This piece closes the drive end of a 22.5 kg servo motor, carries its front bearing and bolts the motor to a robot's gear housing. Datum: shaft axis and mounting face; depths run rearward.

- Gear housing: four M12 screws on a 215 mm circle at 45°; spigot 180 j6, 4 mm high. Room: 215 mm square.
- Ball bearing 80 x 18 mm, rear face at 31 mm. The ring must be held both ways and must not creep when hot.
- Stator face at 36.5 mm: 191 mm square, corners recessed to 66 mm from the centre lines. Flange sealant closes this joint.
- Four M8 screws from the stator, at (86, 53.5) and its quarter turns as seen from the gear housing, reach 21.9 mm past that face. Round two opposite ones, 11 mm sleeves enter 7.25 mm.
- The winding head stands 17 mm out of the stator, between radii 58 and 87 mm. Its foot, 2.5 mm thick, reaches radius 90 mm.
- The rotor's front plate, 112 mm across, turns at a depth of 35 mm.
- Bearing load 1,270 N radial, 920 N forward; torque 54 N m.
- Stator heat leaves through the mounting face. IP64.
- 6,000 a year.

Heat and the M12 screws call for a thick flange: 12 mm, with 11 mm left under each washer. A pressure die tends to leave pores in so thick a section, so the shield is poured in A356 in a gravity die.

A 192 mm square with cut corners holds the 215 mm bolt circle inside the room. Mounting face, spigot, bearing seat and circlip groove are turned in one chucking, so the shaft runs true to the spigot.

The bearing rests against a shoulder of 72 mm bore. The forward load goes through a shim ring into a circlip in an 83.5 mm groove. The shim, drawn 0.5 mm thick, is picked to leave the bearing's outer ring no end float. A second groove takes an O-ring, which seals the seat and stops the ring creeping.

Eight ribs, 6 mm high, tie the bearing hub to the wall and stay 5.5 mm clear of the winding. The M8 threads are blind, so no water enters there. Where a sleeve's seat takes the first 8.5 mm, 13 mm of engaged thread remains.

The model, in CadQuery:

```python
"""Front shield. z = 0 is the mounting face and z points to the gear housing, so the brief's depths are negative here; x and y are as seen from the gear housing."""

import math
import cadquery as cq

FLANGE_HALF = 96
FLANGE_CORNER = 74  # where the cut corners begin
FLANGE_CORNER_R = 5
FLANGE_T, FLANGE_BLEND = 12, 1.5
BOLT_CIRCLE, BOLT_HOLE, BOLT_MOUTH = 215, 14, 15.4  # IEC 60072 FF215, for M12
BOLT_SPOT, BOLT_SEAT, BOLT_SPOT_H = 20.5, -11, 4  # spot faces for ISO 7092 M12 washers, let into the walls beside them
SPIGOT_D, SPIGOT_H = 180, 4  # IEC 60072 FF215, j6
DISH_D, DISH_Z = 170, -3
HUB_D, HUB_Z = 90, -2.5
BODY_HALF = 95.5
NOTCH = 66  # the long corners are recessed for the mounting screws
LOBE_R, NOTCH_R = 7, 6
STACK_FRONT = -36.5
FRONT_STOCK = 1.2
WALL = 4
FILLET = 1.5
FRONT_FILLET = 3
FRONT_DRAFT, FRONT_ROOM_DRAFT = 1, 2
BOSS_DRAFT = 3
FRONT_FLOOR = -8
RIBS = 8
RIB_W = 4
FRONT_RIB_H = 6
LEAD_IN = 0.5
TIE_AT = (86, 53.5)
TIE_BOSS_R = 8
TIE_D = 8
TIE_TAP, TIE_DRILL = 24.5, 28.5  # depths from the joint face
SLEEVE_D = 11
SLEEVE_SEAT = 8.5  # the longest sleeve that is sold stays off the seats' floors
FRONT_BEARING = (40, 80, 18, 52.6, 69.8, 11.9)  # ISO 15, 6208
FRONT_BEARING_Z = -31  # its inner face
FRONT_SHOULDER_D, FRONT_HUB_END = 72, -33.5
SHIM_T = 0.5
BORE_CLIP_T, BORE_CLIP_GROOVE, BORE_CLIP_SLOT = 2.5, 83.5, 2.65  # DIN 472, 80 x 2.5
BORE_CLIP_Z = FRONT_BEARING_Z + FRONT_BEARING[2] + SHIM_T
SEAT_GROOVE = 1.6
SEAT_GROOVE_W = BORE_CLIP_SLOT
FRONT_CORD_Z = -19
TAP_DRILL = {3: 2.5, 4: 3.3, 5: 4.2, 8: 6.8, 12: 10.2}
DRILL_POINT = 140


def tan(degrees):
    return math.tan(math.radians(degrees))


def turned(point, degrees):
    """The point (x, y, ...) turned about z; what follows x and y stays."""
    c, s = math.cos(math.radians(degrees)), math.sin(math.radians(degrees))
    return (point[0] * c - point[1] * s, point[0] * s + point[1] * c, *point[2:])


def polar(radius, degrees):
    return turned((radius, 0), degrees)


def fourfold(points):
    return [turned(p, 90 * k) for k in range(4) for p in points]


def legs(corners):
    """Each corner's point and radius, with the directions into it and out of it."""
    points = [cq.Vector(c[0], c[1]) for c in corners]
    return [
        (p, c[2] if len(c) > 2 else 0, (p - before).normalized(), (after - p).normalized())
        for c, before, p, after in zip(corners, points[-1:] + points[:-1], points, points[1:] + points[:1])
    ]


def outline(workplane, corners):
    """A closed wire on the workplane through corners (x, y) or (x, y, radius)."""
    drawing = None
    for p, radius, into, out in legs(corners):
        half = (into * -1).getAngle(out) / 2
        start = p - into * (radius / math.tan(half)) if radius else p
        drawing = drawing.lineTo(start.x, start.y) if drawing else workplane.moveTo(start.x, start.y)
        if radius:
            middle = p + (out - into).normalized() * (radius / math.sin(half) - radius)
            drawing = drawing.threePointArc(middle, p + out * (radius / math.tan(half)))
    return drawing.close()


def inset(corners, distance):
    """Counterclockwise corners (x, y, radius) with the sides moved inward; the roundings keep their centres."""
    moved = []
    for p, radius, into, out in legs(corners):
        q = p + cq.Vector(0, 0, 1).cross(into + out) * (distance / (1 + into.dot(out)))
        moved.append((q.x, q.y, radius - math.copysign(distance, into.cross(out).z)))
    return moved


def drafted(corners, start, end, angle):
    """A prism through these corners at the height start, which narrows by the draft angle toward the height end."""
    narrow = inset(corners, abs(end - start) * tan(angle))
    wires = [outline(cq.Workplane("XY", origin=(0, 0, z)), c).val() for z, c in ((start, corners), (end, narrow))]
    return cq.Workplane(obj=cq.Solid.makeLoft(wires, True))


def bar(start, end, width, radius):
    """The corners of a rib or boss that lies along x."""
    return [(start, -width / 2, radius), (end, -width / 2, radius), (end, width / 2, radius), (start, width / 2, radius)]


def revolved(corners):
    """Half a section through corners (r, z) or (r, z, radius), revolved about z."""
    return outline(cq.Workplane("XZ"), corners).revolve(360, (0, 0, 0), (0, 1, 0))


def tapped_hole(d, thread, drilled, mouth=None, angle=90):
    """The room of a blind tapped hole that runs from the origin to -z, with its countersink and the drill's point."""
    core, lip = TAP_DRILL[d] / 2, (mouth or d + 0.6) / 2
    return revolved([(0, 0), (lip, 0), (d / 2, (d / 2 - lip) / tan(angle / 2)), (d / 2, -thread), (core, -thread), (core, -drilled), (0, -drilled - core / tan(DRILL_POINT / 2))])


def ring(bore, outside, height):
    return cq.Workplane("XY").circle(outside / 2).circle(bore / 2).extrude(height)


def body_corners(grow=0):
    half, notch = BODY_HALF + grow, NOTCH + grow
    return fourfold([(half, -notch, LOBE_R + grow), (half, notch, LOBE_R + grow), (notch, notch, NOTCH_R - grow)])


def room_corners():
    """The inside of the shield at the joint face, with a boss for each tie screw."""
    half, notch, x, y = BODY_HALF - WALL, NOTCH - WALL, TIE_AT[0] - TIE_BOSS_R, TIE_AT[1] - TIE_BOSS_R
    return fourfold([(half, -notch, 3.5), (half, y, 3.5), (x, y, TIE_BOSS_R), (x, notch, 3.5), (notch, notch, NOTCH_R + WALL)])


TIES = fourfold([TIE_AT])
SLEEVES = TIES[::2]
BOLTS = fourfold([polar(BOLT_CIRCLE / 2, 45)])


def front_shield_casting():
    grow, joint = FLANGE_HALF - BODY_HALF, STACK_FRONT - FRONT_STOCK
    flange = fourfold([(FLANGE_HALF, -FLANGE_CORNER, FLANGE_CORNER_R), (FLANGE_HALF, FLANGE_CORNER, FLANGE_CORNER_R)])
    spigot, dish, hub, bore, shoulder = SPIGOT_D / 2 + FRONT_STOCK, DISH_D / 2, HUB_D / 2, FRONT_BEARING[1] / 2, FRONT_SHOULDER_D / 2

    room = drafted(room_corners(), joint, FRONT_FLOOR, FRONT_ROOM_DRAFT)
    room = room.cut(revolved([(0, FRONT_FLOOR), (hub + 1.5, FRONT_FLOOR), (hub + 0.5, FRONT_HUB_END, FILLET), (0, FRONT_HUB_END)]))
    # from the hub to the wall, low under the winding head
    rib = drafted(bar(bore, FLANGE_HALF + 5, RIB_W + 1, 1), FRONT_FLOOR + 1, FRONT_FLOOR - FRONT_RIB_H, BOSS_DRAFT)
    for k in range(RIBS):
        room = room.cut(rib.rotate((0, 0, 0), (0, 0, 1), 360 / RIBS * k))
    room = room.faces(">Z").edges().fillet(FILLET)

    reach = FLANGE_HALF + 1
    root = cq.selectors.BoxSelector((-reach, -reach, -FLANGE_T - 0.1), (reach, reach, -FLANGE_T + 0.1), boundingbox=True)
    shield = (
        cq.Workplane("XY")
        .rect(3 * FLANGE_HALF, 3 * FLANGE_HALF)
        .extrude(-FLANGE_T)
        .union(drafted(body_corners(grow), 0, joint, FRONT_DRAFT))
        .edges(root)
        .fillet(FLANGE_BLEND)
        .intersect(drafted(flange, 0, joint, FRONT_DRAFT))
        .union(outline(cq.Workplane("XY"), flange).extrude(FRONT_STOCK))
        .cut(room)
    )
    # Spigot and dish
    top = SPIGOT_H + FRONT_STOCK
    shield = shield.union(revolved([(dish - 3, 0), (spigot + 2, 0), (spigot + 2, FRONT_STOCK), (spigot + 0.15, FRONT_STOCK, FILLET), (spigot, top), (dish - 3, top)]))
    shield = shield.cut(revolved([(0, top), (dish + 0.15, top), (dish - 0.9, DISH_Z, FRONT_FILLET), (hub + 0.8, DISH_Z), (hub - 1.6, HUB_Z + FRONT_STOCK), (0, HUB_Z + FRONT_STOCK)]))
    # Cored bore
    seat, core = FRONT_BEARING_Z + FRONT_STOCK, bore - FRONT_STOCK
    return shield.cut(revolved([(0, 0), (core + 0.3, 0), (core - 0.8, seat, FILLET), (shoulder - FRONT_STOCK + 0.2, seat), (shoulder - FRONT_STOCK - 0.1, joint), (0, joint)]))


def front_bore_corners():
    """The turned bore from the hub's face to behind the bearing's shoulder, as (r, z)."""
    bore, groove, shoulder = FRONT_BEARING[1] / 2, BORE_CLIP_GROOVE / 2, FRONT_SHOULDER_D / 2
    slot = BORE_CLIP_Z + BORE_CLIP_T
    return [(bore + 0.8, HUB_Z), (bore, HUB_Z - 0.8), (bore, slot), (groove, slot), (groove, slot - BORE_CLIP_SLOT), (bore, slot - BORE_CLIP_SLOT),
            (bore, FRONT_BEARING_Z, 0.4), (shoulder, FRONT_BEARING_Z), (shoulder, STACK_FRONT)]


def sleeve_seat():
    """The room of a sleeve's seat, from the origin to -z."""
    r = SLEEVE_D / 2
    return revolved([(0, 0), (r + LEAD_IN, 0), (r, -LEAD_IN), (r, -SLEEVE_SEAT), (0, -SLEEVE_SEAT)])


def seat_groove(size):
    """The room of the O-ring's groove in the seat of this bearing, about z = 0."""
    return ring(size[1] - 1, size[1] + 2 * SEAT_GROOVE, SEAT_GROOVE_W).translate((0, 0, -SEAT_GROOVE_W / 2))


spigot, far = SPIGOT_D / 2, 2 * FLANGE_HALF
shield = front_shield_casting()
# Turned in one chucking: flange face, spigot, hub face, bearing seat and circlip groove
shield = shield.cut(revolved([(far, 0), (spigot, 0, 0.4), (spigot, SPIGOT_H - LEAD_IN), (spigot - LEAD_IN, SPIGOT_H), (0, SPIGOT_H), (0, 2 * SPIGOT_H), (far, 2 * SPIGOT_H)]))
shield = shield.cut(revolved([(0, 0), (HUB_D / 2 + 2, 0), (HUB_D / 2 + 2, HUB_Z), *front_bore_corners(), (0, STACK_FRONT)]))
shield = shield.cut(seat_groove(FRONT_BEARING).translate((0, 0, FRONT_CORD_Z)))
shield = shield.copyWorkplane(cq.Workplane("XY")).pushPoints(BOLTS).cskHole(BOLT_HOLE, BOLT_MOUTH, 90, depth=FLANGE_T + 1)
# From the rear: joint face, spot faces, tie threads and sleeve seats
shield = shield.cut(cq.Workplane("XY", origin=(0, 0, STACK_FRONT)).rect(2 * far, 2 * far).extrude(-2 * FRONT_STOCK))
shield = shield.cut(cq.Workplane("XY", origin=(0, 0, BOLT_SEAT)).pushPoints(BOLTS).circle(BOLT_SPOT / 2).extrude(-BOLT_SPOT_H))
for room, places in ((tapped_hole(TIE_D, TIE_TAP, TIE_DRILL), TIES), (sleeve_seat(), SLEEVES)):
    upward = room.rotate((0, 0, 0), (1, 0, 0), 180)
    for p in places:
        shield = shield.cut(upward.translate((*p, STACK_FRONT)))

result = shield
```
